Each hydraulic motor we build needs a plate for its type data, readable for the life of the machine.

- Place: a flat, painted iron boss on the motor's rear, 43.9 by 49.9 mm with 3 mm corner radii. Nothing may overhang its edge.
- Pins: four grooved steel pins, Ø1.6 with round heads of Ø2.8, are driven into the boss at the corners of a rectangle, 35 mm along the short side and 41 mm along the long one, centred on the boss.
- Handling: one person lifts the motor by hand, and it may be set down on this end.
- Surroundings: outdoors in mud, from -20 °C, with oil in the motor up to 80 °C.
- It carries no working load.
- We fit 10,000 a year, after painting.

Mud and scraping rule out paper or film, so this is a plate of 0.61 mm aluminium 5052, which doesn't rust and lies flat under four pins.

It measures 41 by 47 mm. That leaves about 1.5 mm of boss showing all round, so no edge overhangs where a hand or the bench could catch it and peel it up. The corners are rounded to 2 mm, because sharp ones in thin sheet would cut fingers when the motor is lifted.

The holes are 1.8 mm for 1.6 mm pins. The play takes up small errors in the drilled boss, and the 2.8 mm heads still cover the rim by at least 0.4 mm. From each hole to the nearest edge there are 2.1 mm of metal, more than three times the thickness, so the strip between doesn't tear in stamping.

At 10,000 a year a compound die pays: it cuts outline and holes in one stroke. The blank carries no type data yet, and its marking is still to be settled.

The model, in OpenSCAD:

```openscad
// Label.

$fn = 96;

label_w = 41;
label_l = 47;
label_t = 0.61;
label_r = 2;
label_hole = 1.8;
label_pitch = [35, 41];
label_pins = [for (x = [-1, 1], y = [-1, 1]) [x * label_pitch[0] / 2, y * label_pitch[1] / 2]];

linear_extrude(label_t)
    difference() {
        offset(r = label_r)
            square([label_w - 2 * label_r, label_l - 2 * label_r], center = true);
        for (pin = label_pins)
            translate(pin)
                circle(d = label_hole);
    }
```
